In a robot's open joint, a bevel pinion meets a wheel. Stones, fingers and cables must stay out, and grease in.

Datum: joint centre; x along the pinion to a wall at x = 34.5; z along the wheel's axis.

- Pinion: radius 13.5 mm, from x = 22.5 to the wall.
- Wheel, below: its teeth rise to z = -6.5 at radius 22.5 and fall to -9.9 at 34.2. Its hub is 20 mm across and turns.
- Wall: M3 threads at (y, z) = (-21, 0) and (37.5, 0).
- On the wall: a socket nut, 16.2 mm over corners, at (25, 4), and the end of a cable gland, 6 mm across, at (15, 13.5).
- It goes in through a window 34 mm high.
- Forty a year.

The shape is a hood over the pinion joined to a deck over the wheel, all in thin walls. Printing PA12 powder makes it in one piece without a mould, which forty a year would not repay.

The hood has a 14.2 mm inner radius, 0.7 mm off the pinion's teeth, and a 1.2 mm wall. Its outside is then 15.4 mm, which clears the gland's end by 1.8 mm. A 1.2 mm end wall closes it 1.3 mm before the pinion, and it is open below so that the teeth can mesh.

The deck's underside lies at z = -5.8, 0.7 mm over the wheel's highest teeth. It is 66 mm wide, with an 11.5 mm radius cut round the hub.

Two 3 mm thick tabs take the M3 screws. A 17.2 mm gap between them clears the socket's nut; a 10 mm strip of deck runs past it to the outer tab.

The model, in FreeCAD:

```python
"""Gear guard. It keeps fingers, stones and cables out of the bevel mesh."""

import math

import FreeCAD as App
import Part
from FreeCAD import Vector

CLEAR = {2: 2.2, 3: 3.4, 4: 4.5, 5: 5.5, 6: 6.6, 10: 11}
WINDOW = 34
POCKET_X = 34.5
TRUNK_AT = (25, 4)
GUARD_W, GUARD_Z, GUARD_T, HOOD_R, HOOD_X = 66, -5.8, 1.2, 14.2, 20  # over the bevel mesh; the hood is packed with waterproof gear grease
GUARD_SCREWS, GUARD_TAB = ((-21, 0), (37.5, 0)), (6.8, 3)  # y and z; width and thickness; set with thread sealant
GUARD_NOTCH, GUARD_STRIP = 17.2, 10  # round the socket's nut; the deck's strip to the outer screw
HUB_D = 20


def cylinder_x(r, length, at):
    """A cylinder that runs from at along +x, with its seam at the bottom."""
    cylinder = Part.makeCylinder(r, length)
    cylinder.Placement = App.Placement(Vector(*at), App.Rotation(Vector(0, 1, 0), 90))
    return cylinder


(left, _), (right, _) = GUARD_SCREWS

# hood, cut off level with the deck's underside
hood = cylinder_x(HOOD_R + GUARD_T, POCKET_X - HOOD_X, (HOOD_X, 0, 0))
hood = hood.cut(Part.makeBox(POCKET_X, GUARD_W, WINDOW, Vector(0, -GUARD_W / 2, GUARD_Z - WINDOW)))

# screw tabs, with round upper corners
r = GUARD_TAB[0] / 2
c = r * math.sqrt(0.5)
p1 = Vector(POCKET_X, left - r, GUARD_Z)
p2 = Vector(POCKET_X, left - r, 0)
p3 = Vector(POCKET_X, left, r)
p4 = Vector(POCKET_X, right, r)
p5 = Vector(POCKET_X, right + r, 0)
p6 = Vector(POCKET_X, right + r, GUARD_Z)
profile = Part.Wire([
    Part.LineSegment(p1, p2).toShape(),
    Part.Arc(p2, Vector(POCKET_X, left - c, c), p3).toShape(),
    Part.LineSegment(p3, p4).toShape(),
    Part.Arc(p4, Vector(POCKET_X, right + c, c), p5).toShape(),
    Part.LineSegment(p5, p6).toShape(),
    Part.LineSegment(p6, p1).toShape(),
])
tabs = Part.Face(profile).extrude(Vector(-GUARD_TAB[1], 0, 0))
tabs = tabs.cut(Part.makeBox(
    3 * GUARD_TAB[1], GUARD_NOTCH, WINDOW,
    Vector(POCKET_X - 2 * GUARD_TAB[1], TRUNK_AT[0] - GUARD_NOTCH / 2, TRUNK_AT[1] - WINDOW / 2),
))

# deck, with a round recess for the hub
hub_r = HUB_D / 2 + 1.5
outline = Part.makePolygon([
    Vector(0, -hub_r, GUARD_Z),
    Vector(0, -GUARD_W / 2, GUARD_Z),
    Vector(POCKET_X, -GUARD_W / 2, GUARD_Z),
    Vector(POCKET_X, right + r, GUARD_Z),
    Vector(POCKET_X - GUARD_STRIP, right + r, GUARD_Z),
    Vector(POCKET_X - GUARD_STRIP, GUARD_W / 2, GUARD_Z),
    Vector(0, GUARD_W / 2, GUARD_Z),
    Vector(0, hub_r, GUARD_Z),
])
recess = Part.Arc(Vector(0, hub_r, GUARD_Z), Vector(hub_r, 0, GUARD_Z), Vector(0, -hub_r, GUARD_Z))
deck = Part.Face(Part.Wire(outline.Edges + [recess.toShape()])).extrude(Vector(0, 0, GUARD_T))
corners = [e for e in deck.Edges if e.BoundBox.ZLength > GUARD_T / 2 and e.CenterOfMass.x < POCKET_X - 1]
deck = deck.makeFillet(3, corners)

guard = hood.multiFuse([tabs, deck]).removeSplitter()
guard = guard.cut(cylinder_x(HOOD_R, POCKET_X, (HOOD_X + GUARD_T, 0, 0)))
for y, z in GUARD_SCREWS:
    guard = guard.cut(cylinder_x(CLEAR[3] / 2, GUARD_TAB[1], (POCKET_X - GUARD_TAB[1], y, z)))

result = guard.removeSplitter()
Part.show(result)
```
